- A fixed hand-hold on the flat top of a machine, beside a slow conveyor belt, for someone who leans over to pick up a plate.
- Datum: the top sheet's upper face, on the hole's axis.
- Sheet: 2 mm stainless steel with one 6.6 mm hole. The underside can be reached for an M6 x 16 screw.
- Room: 90 mm all round the axis, nothing above.
- Load: a hand pulling sideways with 100 N.
- It must feel comfortable in the palm and have no sharp edges. It is wiped with solvent that removes printing paste.
- 20 a year.

At twenty a year a mould is out of the question, so the knob is turned from acetal bar. Acetal machines cleanly, feels warm to the hand and stands up to the solvent.

The shape follows the grip. A 30 mm foot widens to 45 mm at a height of 33 mm, so fingers close under the head and don't slip off. The head is cylindrical up to 51 mm, then slopes in to 37 mm at the top, 55 mm up, which takes away the hard corner under the palm.

A single M6 thread, 16 mm deep in the foot, takes the screw from below; 14 mm of it engage. Pulled sideways at the very top, the knob tips about the foot's edge: 100 x 55 / 15 = 370 N in the screw. Spread over the plastic thread, about 130 mm², that is under 3 MPa, which acetal holds.

The model, in FreeCAD:

```python
"""Knob."""

import FreeCAD as App
import Part
from FreeCAD import Vector

PITCH = {3: 0.5, 4: 0.7, 5: 0.8, 6: 1, 8: 1.25, 12: 1.75, 16: 2}
KNOB_D = 45
KNOB_H = 55


def bore(shape, d, depth):
    return shape.cut(Part.makeCylinder(d / 2, depth))


def thread(shape, d, depth):
    """A blind thread, drilled three pitches deeper."""
    shape = bore(shape, d, depth)
    core = round(d - PITCH[d] + 0.001, 1)
    return bore(shape, core, depth + 3 * PITCH[d])


def lathe(points):
    """A profile of (diameter, z), revolved about z."""
    section = [Vector(d / 2, 0, z) for d, z in points]
    face = Part.Face(Part.makePolygon(section + section[:1]))
    return face.revolve(Vector(0, 0, 0), Vector(0, 0, 1), 360)


knob = lathe([(0, 0), (30, 0), (KNOB_D, KNOB_H - 22), (KNOB_D, KNOB_H - 4), (KNOB_D - 8, KNOB_H), (0, KNOB_H)])
knob = thread(knob, 6, 16)

result = knob
Part.show(result)
```
